Each cylinder of a small air actuator is closed by a plug that is also its air connection. Depths run inward from the plane of the plug's outer face.
- Housing, aluminium: 20.8 mm mouth to 5.7 mm, 13/16-32 thread to 12 mm, then a cone of 30 degrees to the axis, down to the 19.05 mm bore at 14.0 mm.
- The piston comes as near as 18.8 mm. An air pocket in the bore's wall starts at 17.3 mm and must stay open.
- Outside: a 10-32 fitting with 4.8 mm of thread, on an 8 mm sealing washer.
- Inside, facing the piston: a flow restrictor with a 10.56 mm flange, 2 mm thick, on a 4.76 mm stem, 5 mm long in all. Round the stem sits a cup seal of 9.525 mm outside diameter, 2.4 mm high.
- 7 bar, -35 to 80 °C. Fitters remove it to change seals.
- 3,000 a year, two per actuator.

At 7 bar the plug is pushed out with only 200 N, which the thread holds with ease, and it lets the plug be undone for service. The O-ring does the sealing. I turn it from 6061 in two chuckings and hard anodise it, which also helps the thread to survive being undone.

Nose, groove, thread and restrictor seat come from one chucking and so run true to each other. A cone from 19.6 to 18.9 mm lands on the housing's cone and sets the depth. The nose ends at 17.3 mm, just where the air pocket begins.

The O-ring has a 1.5 mm cord in a groove of 16.6 mm diameter. In the 19.05 mm bore that leaves 1.225 mm, a squeeze of 18 percent.

The restrictor's flange presses into a 10.5 mm seat. Behind it a 9.525 mm pocket, 5.5 mm deep from the nose, houses the cup. A smooth 19 mm head clears the mouth, and two 1.6 mm holes, outside the washer, take a pin spanner.

CAD program (OpenSCAD, mm):

```openscad
// Port plug. z = 0 is the outer face.

$fn = 96;

eps = 0.01;

EDGE = 0.3;  // broken edges and lead-ins
NO10 = 4.83;
NO10_CORE = 4.0;
PLUG_THREAD = 20.64;
MOUTH = 0.15;  // chamfer on the head's outer edge and round the air port
PLUG_HEAD_D = 19;
PLUG_HEAD_L = 5.7;
PLUG_THREAD_END = 10.7;
PLUG_LAND_END = 13.5;
PLUG_L = 17.3;
PLUG_LAND_D = 19.6;
PLUG_NOSE_D = 18.9;
LEAD_IN = 30;  // the cone between them seats on the bore's lead-in, at 2 N m with thread lock
ORING_CORD = 1.5;
ORING_GROOVE_D = 16.6;
ORING_GROOVE_W = 2;
ORING_AT = 15.4;
SPANNER_PCD = 12.7;
SPANNER_D = 1.6;
SPANNER_DEEP = 3;
PORT_TAPPED = 7;  // air port: 10-32 UNF
CHECK_OD = 9.525;
CHECK_DEEP = 5.5;
FLANGE_SEAT_D = 10.5;
FLANGE_T = 2;

// The length of a drill's point.
function point_of(d, angle = 140) = d / 2 / tan(angle / 2);

// What a stepped hole takes away, from z = 0 down. steps: [diameter, depth]; point: the drill's angle; mouth: its chamfer.
module hole(steps, point = 0, mouth = 0) {
    r = steps[0][0] / 2;
    last = steps[len(steps) - 1];
    rotate_extrude()
        polygon([
            [0, eps],
            [r + mouth, eps],
            if (mouth > 0) [r + mouth, 0],
            for (i = [0 : len(steps) - 1])
                each [
                    [steps[i][0] / 2, -(i == 0 ? mouth : steps[i - 1][1])],
                    [steps[i][0] / 2, -steps[i][1]]
                ],
            [0, -last[1] - (point > 0 ? point_of(last[0], point) : 0)]
        ]);
}

function cone_length(large, small) = (large - small) / 2 / tan(LEAD_IN);

// [radius, depth] from the nose to the outer face.
function plug_outline() =
    let (nose = PLUG_NOSE_D / 2, land = PLUG_LAND_D / 2, thread = PLUG_THREAD / 2, head = PLUG_HEAD_D / 2)
    [
        [nose - EDGE, PLUG_L],
        [nose, PLUG_L - EDGE],
        [nose, PLUG_LAND_END + cone_length(PLUG_LAND_D, PLUG_NOSE_D)],
        [land, PLUG_LAND_END],
        [land, PLUG_THREAD_END],
        [thread, PLUG_THREAD_END - (thread - land)],
        [thread, PLUG_HEAD_L],
        [head, PLUG_HEAD_L],
        [head, MOUTH],
        [head - MOUTH, 0]
    ];

module plug() {
    difference() {
        rotate_extrude()
            difference() {
                polygon([[0, -PLUG_L], for (p = plug_outline()) [p[0], -p[1]], [0, 0]]);
                translate([ORING_GROOVE_D / 2, -ORING_AT - ORING_GROOVE_W / 2])
                    square([2 * ORING_CORD, ORING_GROOVE_W]);
            }
        hole([[NO10, PORT_TAPPED], [NO10_CORE, PLUG_L]], mouth = MOUTH);
        translate([0, 0, -PLUG_L])
            rotate([180, 0, 0])
                hole([[FLANGE_SEAT_D, FLANGE_T], [CHECK_OD, CHECK_DEEP]], mouth = EDGE);
        for (a = [0, 180])
            rotate([0, 0, a])
                translate([SPANNER_PCD / 2, 0, 0])
                    hole([[SPANNER_D, SPANNER_DEEP]], point = 118);
    }
}

plug();
```
